Glass bottles with 29 mm crown caps stand up to 8 mm off centre when a gripping head comes down on them. Under each of its six grippers, set at 56 mm pitch, a part must lead the cap into a rubber cuff and also hold that cuff in place. The gripper's cup has a 54 mm shoulder, which is the datum. Below it come an M48 x 1.5 outside thread from 3 to 14 mm and a 44 mm nose that ends at 50 mm. The cuff's rim, 44 mm across and 3.5 mm thick, lies against the nose's end and wants squeezing to 3 mm. Cuffs wear, so they must be changed by hand. The glass must not chip. Yearly number: 2,400.

Acetal slides on glass and doesn't chip it. I turn the bell from bar: its walls run from 2 to 12 mm, which would sink and warp in a moulding, and it has an inside thread.

The mouth opens to 50 mm and narrows to 30 over a depth of 20 mm. A 29 mm cap is therefore caught up to (50 − 29) / 2 = 10.5 mm off centre, against the 8 asked. The 30 mm throat just passes the cap. The outside is 54 mm, like the cup, and leaves 2 mm between neighbours.

Above the throat a 44.3 mm bore fits round the cup's nose and centres the bell. Its floor lies 53 mm below the cup's shoulder, so the cuff's rim is squeezed to exactly 3 mm when the bell meets that shoulder. The M48 x 1.5 thread is 16 mm long. Unscrewing the bell by hand frees the cuff.

The part in build123d (millimetres):

```python
"""Centring bell."""

import math
from collections import namedtuple
from build123d import *

Eye = namedtuple("Eye", "u v r")  # a round end of an outline; its other nodes are corners (u, v, fillet)
Seat = namedtuple("Seat", "plane steps")  # coaxial milled steps (diameter, depth[, FIT]) under a plane
Window = namedtuple("Window", "plane w h r")  # a laser-cut opening
Pocket = namedtuple("Pocket", "plane w h depth")  # a milled recess; with no depth, a milled face
Groove = namedtuple("Groove", "plane d width")  # a ring groove in a bore, under a plane
Turned = namedtuple("Turned", "start outside inside mouth", defaults=((), None))  # steps (diameter, up to z) from z = start
Mouth = namedtuple("Mouth", "wider deep rounded", defaults=(False,))  # a cone or a radius at the start of a turned bore


def polar(radius, degrees):
    return radius * math.cos(math.radians(degrees)), radius * math.sin(math.radians(degrees))


OVER = 8  # a seat is cleared this far above its face
LEAD_IN = 0.8
POCKET_R = 12
DRILL_POINT = 118
CUP_D = 54
CUP_THREAD = 48
BELL_THROAT = 30
BELL = Turned(-75, [(CUP_D, 0)], [(BELL_THROAT, -53), (44.3, -20), (CUP_THREAD - 1.6, -16), (CUP_THREAD, 0)], Mouth(10, 20))


def outline(nodes, inset=0.0):
    """A face bounded by straights and tangent arcs, through filleted corners and round eyes."""
    if sum(a[0] * b[1] - b[0] * a[1] for a, b in zip(nodes, nodes[1:] + nodes[:1])) < 0:
        nodes = nodes[::-1]
    normals = []
    for a, b in zip(nodes, nodes[1:] + nodes[:1]):
        step = (a.r if isinstance(a, Eye) else 0) - (b.r if isinstance(b, Eye) else 0)
        normals.append(math.atan2(b[1] - a[1], b[0] - a[0]) - math.acos(step / math.dist(a[:2], b[:2])))
    arcs = []
    for k, node in enumerate(nodes):
        before, centre, radius = normals[k - 1], Vector(node[:2]), node[2]
        turn = (normals[k] - before) % math.tau
        if not isinstance(node, Eye):
            turn = math.remainder(turn, math.tau)
            radius = math.copysign(radius, turn)
            centre -= Vector(polar(radius / math.cos(turn / 2), math.degrees(before + turn / 2)))
        arcs.append([centre + Vector(polar(radius - inset, math.degrees(before + turn * share))) for share in (0, 0.5, 1)])
    edges = []
    for arc, following in zip(arcs, arcs[1:] + arcs[:1]):
        edges += [Edge.make_three_point_arc(*arc), Edge.make_line(arc[2], following[0])]
    return Face(Wire(edges))


def prism(nodes, plane, w0, w1, edge=0, inset=0.0):
    """An outline on a plane, extruded from w0 to w1 along its normal, its edges rounded."""
    with BuildPart() as part:
        extrude(plane.offset(w0) * outline(nodes, inset), w1 - w0, dir=plane.z_dir)
        if edge:
            fillet([e for face in part.faces().filter_by(Axis((0, 0, 0), plane.z_dir)) for e in face.edges()], edge)
    return part.part


def drum(plane, d, w0, w1):
    return Solid.make_cylinder(d / 2, w1 - w0, plane.offset(w0))


def box_nodes(u0, u1, v0, v1, r):
    return [(u0, v0, r), (u1, v0, r), (u1, v1, r), (u0, v1, r)]


def centred(w, h, r):
    return box_nodes(-w / 2, w / 2, -h / 2, h / 2, r)


def revolved(points, plane=Plane.XY):
    """The solid of a closed profile (radius, height) about a plane's normal."""
    points = [p for k, p in enumerate(points) if math.dist(p, points[k - 1]) > 1e-6]
    return Solid.revolve(Face(Wire.make_polygon([plane.from_local_coords((r, 0, z)) for r, z in points])), 360,
                         Axis(plane.origin, plane.z_dir))


def tap_drill(hole):
    return round(hole.d - hole.pitch + 0.01, 1)


def removed(cut):
    """The metal that a seat, groove, pocket, hole or window takes away."""
    if isinstance(cut, Groove):
        return drum(cut.plane, cut.d, -cut.width, 0)
    if isinstance(cut, Window):
        return prism(centred(cut.w, cut.h, cut.r), cut.plane, -5, 1)
    if isinstance(cut, Pocket):
        return prism(centred(cut.w, cut.h, POCKET_R), cut.plane, -cut.depth, OVER)
    if isinstance(cut, Seat):
        points, level = [(0, OVER)], OVER
        for d, depth, *fit in cut.steps:
            mouth = min(level, 0)
            points += [(d / 2 + LEAD_IN, level), (d / 2 + LEAD_IN, mouth), (d / 2, mouth - LEAD_IN)] if fit else [(d / 2, level)]
            points.append((d / 2, level := -depth))
        return revolved(points + [(0, level)], cut.plane)
    r = (tap_drill(cut) if cut.kind == "tap" else cut.d) / 2
    point = 0 if cut.kind == "flat" else r / math.tan(math.radians(DRILL_POINT / 2))
    thread = [(cut.d / 2, -cut.thread), (r, -cut.thread)] if cut.kind == "tap" else []
    return revolved([(0, 1), (cut.d / 2, 1), *thread, (r, -cut.depth), (0, -cut.depth - point)], Plane(cut.at, z_dir=cut.out))


def machine(cuts):
    """Takes the seats and holes out of the part that is being built."""
    if cuts:
        add([removed(cut) for cut in cuts], mode=Mode.SUBTRACT)


def contour(start, steps, side):
    """The (radius, z) corners of turned steps, outside (side 1) or inside (-1), with a lead-in at each proud edge."""
    points, z0 = [], start
    for k, (d, z1) in enumerate(steps):
        for z, way, beside in ((z0, 1, k - 1), (z1, -1, k + 1)):
            rise = side * (d - steps[beside][0]) / 2 if 0 <= beside < len(steps) else math.inf
            taper = 2 * LEAD_IN if 0 < rise < 0.2 else 0  # onto a press seat
            corner = [(d / 2 - side * LEAD_IN, z), (d / 2, z + way * LEAD_IN)] if d and rise > 2 * LEAD_IN else [(d / 2, z + way * taper)]
            points += corner[::way]
        z0 = z1
    return points


def bore_contour(shape):
    points = contour(shape.start, shape.inside or [(0, shape.outside[-1][1])], -1)
    if shape.mouth:
        r = shape.inside[0][0] / 2
        points[:2] = [(r + shape.mouth.wider, shape.start), (r, shape.start + shape.mouth.deep)]
    return points


shape = BELL
cuts = ()

lip, *inside = bore_contour(shape)
with BuildPart() as part:
    with BuildSketch(Plane.XZ):
        with BuildLine():
            Polyline(lip, *contour(shape.start, shape.outside, 1), *inside[::-1])
            if shape.mouth and shape.mouth.rounded:
                TangentArc(inside[0], lip, tangent=(0, -1))
            else:
                Line(inside[0], lip)
        make_face()
    revolve(axis=Axis.Z)
    machine(cuts)

result = part.part
```
